- Finger ring that sets the dose on a hand dispenser. Down, it must turn idly; lifted 1.5 mm, it must drive a fork. It must click into both places and pull off for service.
- Heights are from the handle's top face, on which it rests. The handle has a 12.8 mm bore, 3.7 mm deep, and a recess 33.4 mm across.
- A 6 mm shaft slides through the middle. Its button lands on top at 5.5 mm, within 8.6 mm diameter, with 30 N.
- The fork below has two sprung noses 8.5 mm apart, undersides at −9.5, 1.6 mm high; above the lowest 0.2 mm their inner faces slope back, by 1.2 mm at the top. It also has four downward teeth at radius 5.55 to 6.5 mm, in two opposite pairs spaced 15°, their full flanks starting at −5.2, with a 45° ridge below.
- Turning takes 45 N·mm; misuse reaches 0.5 N·m.
- Wiped with 70% ethanol. 10,000 a year.

One acetal moulding does the gripping, clicking and driving, since acetal slides well and stands ethanol. The rim has 12 ribs and measures 32.6 mm over them. The top is dished for an even wall, but a flat hub stays round the shaft to take the button.

A 12.6 mm journal turns in the handle's bore. Below it, 24 dogs match the fork's 15° spacing. Their tops are ridged, so the ring finds mesh at any angle when lifted. At 0.5 N·m and about 6 mm radius, four dogs share 83 N.

Further down the stem a 9.3 mm bead spreads the noses by 0.4 mm each as it passes, which gives the click. When down, the noses run in a groove above the bead. When up, a 10.5 mm flange meets them and stops the lift. Its sloped upper side lets a hard pull draw the ring out. Four mould jaws close round the stem.

The part in CadQuery (millimetres):

```python
"""Adjustment ring."""

import cadquery as cq

PLAY = 0.2
LIFT = 1.5  # of the ring
CEILING_Z = 300.8
TOP_Z = 304.5
RING_R, RING_H, LOBES, JOURNAL_R = 16.3, 5.5, 12, 6.3
SHAFT_D = 6
NOSE_Z = 295
NOSE_R = 4.25
DOGS = 24
DOG_Z = 298.4
DOG_L = 1.2
RING_DOG = [(5.3, 0.68), (6.25, 0.12)]


def turned(*points):
    """A solid of revolution about Z from (radius, height) corners."""
    return cq.Workplane("XZ").polyline(points).close().revolve(360, (0, 0, 0), (0, 1, 0))


def whole(half):
    """An outline from the corners on one side of its first axis."""
    return half + [(u, -v) for u, v in half[::-1]]


def dog(flank, z, way):
    """One tooth of the clutch along X; its flanks end at z in a ridge that points up (way 1) or down."""
    (r0, w0), (r1, w1) = flank
    solid = cq.Workplane("XY", origin=(0, 0, z)).polyline(whole(flank)).close().extrude(DOG_L, both=True)
    for side in 1, -1:
        slope = cq.Plane(origin=(r0, side * w0, z), normal=((w0 - w1) / (r1 - r0), side, way))
        solid = solid.cut(cq.Workplane(slope).rect(10, 10).extrude(10))
    return solid


stop, point, journal = NOSE_Z - LIFT - TOP_Z, DOG_Z - TOP_Z, CEILING_Z - TOP_Z
r, groove, bead, flange, root = (SHAFT_D + PLAY) / 2, NOSE_R - 0.1, NOSE_R + 0.4, NOSE_R + 1, RING_DOG[0][0] + 0.1
serration = dog(RING_DOG, point, 1)

ring = turned((0, 0.5), (RING_R - 1.4, 0.5), (RING_R - 0.7, 1.2), (RING_R - 0.8, RING_H - 0.7), (RING_R - 1.5, RING_H), (0, RING_H))
# grip ribs
rib = cq.Solid.makeCone(1, 0.93, RING_H - 0.5)
ring = ring.union(
    cq.Workplane("XY", origin=(0, 0, 0.5))
    .polarArray(RING_R - 1, 0, 360, LOBES)
    .eachpoint(lambda loc: rib.moved(loc), True)
)
ring = ring.intersect(
    turned((0, 0.5), (RING_R - 0.8, 0.5), (RING_R + 0.1, 1.2), (RING_R + 0.1, RING_H - 0.8), (RING_R - 1, RING_H), (0, RING_H))
)
ring = ring.cut(turned((6, RING_H), (6.5, 3.3), (12.5, 3.3), (13, RING_H)))  # dished for an even wall
# stem with stop flange, click bead, idle groove and journal; a pull of about 40 N draws the flange out for service
ring = ring.union(
    turned((0, stop - 2.4), (groove, stop - 2.4), (flange, stop - 0.9), (flange, stop - 0.55), (groove, stop + 0.05), (bead, stop + 0.8), (bead, stop + 0.9),
           (groove, stop + LIFT + 0.15), (groove, point - DOG_L), (root, point - DOG_L), (root, journal), (JOURNAL_R, journal), (JOURNAL_R, 0), (8, 0), (8, 0.5), (0, 0.5))
)
for i in range(DOGS):
    ring = ring.union(serration.rotate((0, 0, 0), (0, 0, 1), i * 360 / DOGS))
ring = ring.cut(turned((0, stop - 2.4), (r + 0.2, stop - 2.4), (r, RING_H), (0, RING_H)))

result = ring
```
